Inside a robot's forearm joint, motor leads pass through a hollow drive that spins at up to 2,000 rpm. They must never touch it. We need a still wall between them, one that turns with the forearm.

All distances run back from the reducer's output face. That face has a recess Ø66 x 3 mm deep, then a bore of 58 mm. The spinning parts have a 56 mm bore from 27 to 191 mm. The next fixed wall, a push-in cap on the same axis, is at 224 mm. The forearm is bolted flat against the output face, and its own bore there is 52 mm.

The leads lie in a loose coil that opens to Ø47 mm as the joint turns ±180°. They may press sideways with 10 N at the far end. Dry, up to about 55 °C. 300 pieces a year.

Only the output end can hold this part, so it is a long sleeve carried at one flange. Between a 47 mm coil and a 56 mm spinning bore there are 4.5 mm a side for both clearances and the wall. I give the wall 2 mm: 50 mm inside, 54 outside. That leaves 1.5 mm over the coil and 1 mm to the drive.

Length is 195 mm, so the sleeve ends 4 mm past the spinning parts and the leads can't catch on their edge.

The flange is 3 mm thick and flush with the output face. At Ø66.09 it is pressed into the recess, and the forearm's 52 mm bore keeps it from working out.

Hollow 6061 bar is turned in one piece and anodised, which gives the leads a hard, smooth wall. With 10 N at the free end it bends about 0.003 mm, far less than the 1 mm gap.

CAD program (CadQuery, mm):

```python
"""Liner. The reducer's output face lies at z = 275, and the sleeve runs back from it toward -z."""

import cadquery as cq

LEAD_IN = 0.5  # chamfer on bores, spigots and shaft ends
PRESS = 0.09  # on an aluminium sleeve that is pressed in

J4_FACE = 275  # the reducer's output
BORE = 50  # the hollow that the leads pass through
LINER_FLANGE, LINER_REAR = (66, 3), 80

flange = (
    cq.Workplane("XY", origin=(0, 0, J4_FACE))
    .circle((LINER_FLANGE[0] + PRESS) / 2)
    .extrude(-LINER_FLANGE[1])
    .faces("<Z")
    .edges()
    .chamfer(LEAD_IN)
)

sleeve = (
    cq.Workplane("XY", origin=(0, 0, LINER_REAR))
    .circle((BORE + 4) / 2)
    .extrude(J4_FACE - LINER_FLANGE[1] - LINER_REAR)
)

result = (
    flange.union(sleeve)
    .faces("<Z")
    .workplane()
    .hole(BORE)
    .faces("<Z or >Z")
    .edges()
    .chamfer(LEAD_IN)
)
```
